Small job: the outer bearing of a robot wheel's axle, which also has to stop the wheel from sliding outward.

Take the inner face of the aluminium bracket leg as zero. The leg has a 5.00 mm seat, 1.9 mm deep, with a 4.9 mm drilling behind it to 2.4 mm. A 3 mm steel pin turns in the bearing and reaches 1.65 mm into the leg. The wheel's nylon end face stands 1.35 mm in front of the leg. It has a hexagonal opening, 9.4 mm across flats, and rollers that bulge out beyond 11 mm radius.

The pin brings up to 8 N at 410 rpm. End thrust is light. The other end of the axle runs in the gearhead's own bearings, so don't make this one a tight fit. Indoor dust, no regular oiling. Three a year.

There are two rubbing faces here, a pin and a nylon wheel end, and 3 mm of depth to hold both. One flanged bush in phosphor bronze does it. Bronze runs well against steel, and 8 N on about 3 x 2.2 mm of bore is only 1.2 MPa at 0.065 m/s.

The bore is 3.1 mm. The 0.1 mm of play keeps the bush from fighting the gearhead's bearings if the axle is slightly out of line.

The flange is 13 mm across, so it bridges the corners of the wheel's hexagon, about 11 mm apart, and stays inside the rollers. At 1.2 mm thick it leaves the wheel 0.15 mm of room.

The 5.03 mm spigot is pressed into the 5.00 mm seat. It is 1.8 mm long and stops short of the bottom, so the flange beds on the leg. The thrust face, bore and spigot are turned in one chucking and are therefore square to each other. Chamfers of 0.3 mm lead in the spigot and the pin.

The part in CadQuery (millimetres):

```python
"""Bush. Outer bearing of the axle; its flange is the wheel's thrust face. z = 0 lies on the leg."""

import cadquery as cq

LEAD_IN = 0.3
BUSH_D, BUSH_L, BUSH_BORE = 5.03, 1.8, 3.1
BUSH_FLANGE_D, BUSH_FLANGE_T = 13, 1.2

bush = (
    cq.Workplane("XY")
    .circle(BUSH_FLANGE_D / 2)
    .extrude(-BUSH_FLANGE_T)
    .faces(">Z")
    .workplane()
    .circle(BUSH_D / 2)
    .extrude(BUSH_L)
    .faces(">Z")
    .edges()
    .chamfer(LEAD_IN)
    .faces(">Z")
    .workplane()
    .hole(BUSH_BORE)
    .faces("<Z")
    .edges(cq.selectors.RadiusNthSelector(0))
    .chamfer(LEAD_IN)
)

result = bush
```
